A rubber sealing lip has to run for years against the end of a painted aluminium wrist housing. It needs a better track than that.

Datum: the housing's end face, z = 0, positive into the housing.

1. The housing's mouth is bored 70 mm with a 0.4 mm chamfer. Its flat end face reaches out to 75.8 mm diameter.
2. The rubber lip presses lightly at radius 36.8 to 37.2 and turns at up to 180°/s.
3. The next link's rim turns past at z = -1.0, and its 65 mm spigot turns inside the mouth.
4. Screw heads begin at z = 6.5 inside.
5. No lubricant and no screws can be reached here; the track must stay put while the joint turns.
6. 18,000 a year.

PTFE lets rubber slide dry, and at radius 37 mm the lip moves at only 0.12 m/s. PTFE does not flow like other plastics when melted, so the ring is turned from thick-walled tube rather than injection moulded.

It has an L section. The flange lies on the housing's end face and carries the lip. It is 0.8 mm thick, which leaves 0.2 mm to the rim turning in front, and it reaches 75.8 mm, beyond the lip's track.

The collar holds the ring without screws. It is 69.9 mm across and glued into the 70 mm bore with epoxy, which has 0.05 mm all round, and it has a chamfer to start it. At 2.5 mm deep it stays 4 mm short of the screw heads. Its wall is 1.15 mm, so the bore of 67.6 mm clears the turning spigot by 1.3 mm all round.

A press alone would not keep the track in place. PTFE shrinks and grows more than aluminium by about 0.007 mm per kelvin on 70 mm, so cooling by 11 K would take up the whole of a 0.08 mm press; and in a warm joint a squeezed collar creeps, and is loose when it cools. The ring could then turn with the lip.

Glue does not take on plain PTFE, so the collar is etched on its outside for bonding. The flange's front stays out of the etch, and the lip runs on plain PTFE. The epoxy is spread thinly in the bore, behind its chamfer, so that the collar pushes any surplus inward. No glue goes under the flange, which has only 0.2 mm to spare; it is held flat against the end face until the epoxy has set.

The model, in build123d:

```python
"""Slide ring."""

from functools import cache
from types import SimpleNamespace as Sizes
from build123d import *

SMALL = Sizes(
    name="Small", r=38.5, wall=2.5, end=-49.5, out=-58.2, port_r=37.5, shoulder=42, port_face=49.2, port_bore=31.2, blend=7,
    rim=(6, 22, 42), top=56, crown=2.5, edge=11,
    seat=-26, floor=3, boss=8, boss_r=3.5, boss_from=29, gear_r=35, gear_circle=32, gear_screws=6, screw=3, gear_screw=20,
    flex=2.5, outer_ring=-40, inner_ring=-38.5, spline=-49, spline_r=25, pitch_r=17.75, cam=-45, cam_bore=10,
    out_circle=22, out_screws=6, out_screw=12, out_seat=-54.8, front_bearing=-51,
    stator_r=25, stack=8, stack_top=-12.5, winding=4, stator_rim=1.6, stator_bore=17.5, rotor_bore=13, lead_window=10,
    roof=-6.5, bearing=(8.5, 13, 5), hub_top=0, shaft_bore=5.5, neck=7.8, ring_bore=7, shaft_nut=17,
    tube=4.5, tube_stock=10.2, tube_wall=1.6, tube_pitch=0.5, tube_nut=11, tube_bearing=(5, 7.5, 4), board_hole=7.2, bundle=2.8, grip_rise=15, seal_r=7,
    star_root=11.3, star_tip=24, spokes=3, star_hub=(11.2, 41, 6), spoke_root=(10.5, 6.4, 4), spoke_waist=(20, 2.9, 20),
    pin_circle=22.5, ring_r=16, plate=12, web=2.5, post_circle=31, plate_dowels=(275, 95), standoff=20, board_r=34.8, board_flat=26,
    tube_plug=(-23, 3), port_plug=(14.5, 18), motor_plug=(15, -16.5), brake_plug=(5, -28),
    preload_spring=(3, 0.21), brake_spring=(3, 0.15),
    rated=11, peak=28)
LEAD_IN = 0.4
END_CHAMFER = 0.6
SLIDE_RING, SLIDE_COLLAR, SLIDE_WALL, SLIDE_GLUE = 0.8, 2.5, 1.2, 0.05  # the PTFE ring in the mouth of each housing, on which the rubber lip runs; the last is the room for epoxy round its etched collar


def section(points, plane=Plane.XZ):
    """A closed outline; on the default plane its points are (radius, z)."""
    clockwise = sum(a[0] * b[1] - b[0] * a[1] for a, b in zip(points, [*points[1:], points[0]])) < 0
    with BuildSketch(plane) as outline:
        Polygon(*(points[::-1] if clockwise else points), align=None)
    return outline.sketch


def slide_ring_outside(j):
    """From the collar that is glued into the housing to the flange that lies on its end face."""
    collar, rim = j.gear_r - SLIDE_GLUE, j.r - END_CHAMFER
    return [(collar - LEAD_IN, SLIDE_COLLAR), (collar, SLIDE_COLLAR - LEAD_IN), (collar, 0), (rim, 0), (rim, -SLIDE_RING)]


def slide_ring(j):
    bore = j.gear_r - SLIDE_WALL
    with BuildPart() as ring:
        revolve(section([*slide_ring_outside(j), (bore, -SLIDE_RING), (bore, SLIDE_COLLAR)]), Axis.Z)
    return ring.part


@cache
def make_slide_ring():
    return slide_ring(SMALL)


result = make_slide_ring()
```
